Midway through a small gear train, this part turns loose at 2,240 rpm on a 1.385 mm shaft tail, reducing 3.36:1 from an 11-tooth pinion (shift +0.45) and driving a 35-tooth wheel (shift -0.7) 2.69 times slower. Both are steel, of module 0.15 and 20 degrees, on axes 3.606 mm away on opposite sides; from the bearing collar that it runs on, the pinion's teeth reach up to 1.40 mm, the driven wheel lies at 1.05 to 1.85 mm, and the shaft steps up at 2.05 mm with a 0.25 mm fillet. It carries 18 mN m for moments, runs in grease and is needed 1,000,000 times a year, by a shop that can't hob below module 0.3 or grind so small a bore.

The ratios give 37 teeth on the driven side and 13 on the driving side. Both are moulded in one piece from 42CrMo4 powder and hardened, so there is no press joint to slip.

The hard part is the metal round the bore. With 1.4 mm for the shaft and no profile shift, only 0.08 mm would remain under the pinion's teeth. A shift of +0.7 raises the roots and leaves 0.185 mm. That is still thin for a tooth force of 18 / 0.975 = 18 N.

The wheel is 0.7 mm wide and the whole gear 1.85 mm long, which leaves 0.2 mm of room between collar and shaft step. A 0.15 mm chamfer at the pinion's end clears the shaft's fillet for the first 0.1 mm of that room: the fillet starts at 2.05 - 0.25 = 1.80 mm from the collar, and the chamfer at 1.85 - 0.15 = 1.70 mm. Beyond that the bore's edge can meet the fillet, so count on 0.1 mm of end play, which is enough for spur teeth, as they don't push along the shaft. The chamfer leaves only 0.035 mm under the roots at that end face, so the gear must be tested at full load. The bore is lapped after hardening, for 0.015 mm of play.

The model, in CadQuery:

```python
"""Second cluster gear."""

from math import acos, cos, pi, radians, sin, tan
import cadquery as cq

MODULE, PRESSURE_ANGLE, ROOT_ROUND = 0.15, 20, 0.5
WHEEL_2 = dict(teeth=37, shift=-0.45, addendum=1.1, dedendum=1.2, thinning=0.1)
PINION_2 = dict(teeth=13, shift=0.7, addendum=0.9, dedendum=1.3, thinning=0.05)
TAIL_BORE = 1.4
TAIL_MOUTH = 0.15
WHEEL_2_W, CLUSTER_2_L = 0.7, 1.85


def polar(radius, angle):
    return radius * cos(angle), radius * sin(angle)


def gear_outline(teeth, shift, addendum, dedendum, thinning):
    """Spur teeth, the first one on +X."""
    pressure = radians(PRESSURE_ANGLE)
    pitch_r = MODULE * teeth / 2
    base_r = pitch_r * cos(pressure)
    tip_r = pitch_r + MODULE * (shift + addendum)
    root_r = pitch_r + MODULE * (shift - dedendum)
    thickness = MODULE * (pi / 2 + 2 * shift * tan(pressure) - thinning)

    def half_angle(radius):
        roll = acos(min(base_r / radius, 1))
        return thickness / (2 * pitch_r) + tan(pressure) - pressure - tan(roll) + roll

    form_r = root_r + MODULE * ROOT_ROUND
    radii = (form_r, (form_r + tip_r) / 2, tip_r)  # a flank is the arc through three points of its involute
    outline = cq.Workplane("XY").moveTo(*polar(form_r, -half_angle(form_r)))
    for k in range(teeth):
        middle, step = 2 * pi * k / teeth, 2 * pi / teeth
        rising = [polar(r, middle - half_angle(r)) for r in radii]
        falling = [polar(r, middle + half_angle(r)) for r in reversed(radii)]
        outline = (
            outline.threePointArc(rising[1], rising[2])
            .threePointArc(polar(tip_r, middle), falling[0])
            .threePointArc(falling[1], falling[2])
            .threePointArc(polar(root_r, middle + step / 2), polar(form_r, middle + step - half_angle(form_r)))
        )
    return outline.close()


large = WHEEL_2
width = WHEEL_2_W
small = PINION_2
length = CLUSTER_2_L
turn = 180 - 180 / WHEEL_2["teeth"]
bore = TAIL_BORE
mouth = TAIL_MOUTH

wheel = gear_outline(**large).extrude(width)
pinion = (
    gear_outline(**small)
    .extrude(length - width)
    .rotate((0, 0, 0), (0, 0, 1), turn)
    .translate((0, 0, width))
)

result = (
    wheel.union(pinion)
    .faces(">Z")
    .workplane(origin=(0, 0, length))
    .cskHole(bore, bore + 2 * mouth, 90)
)
```
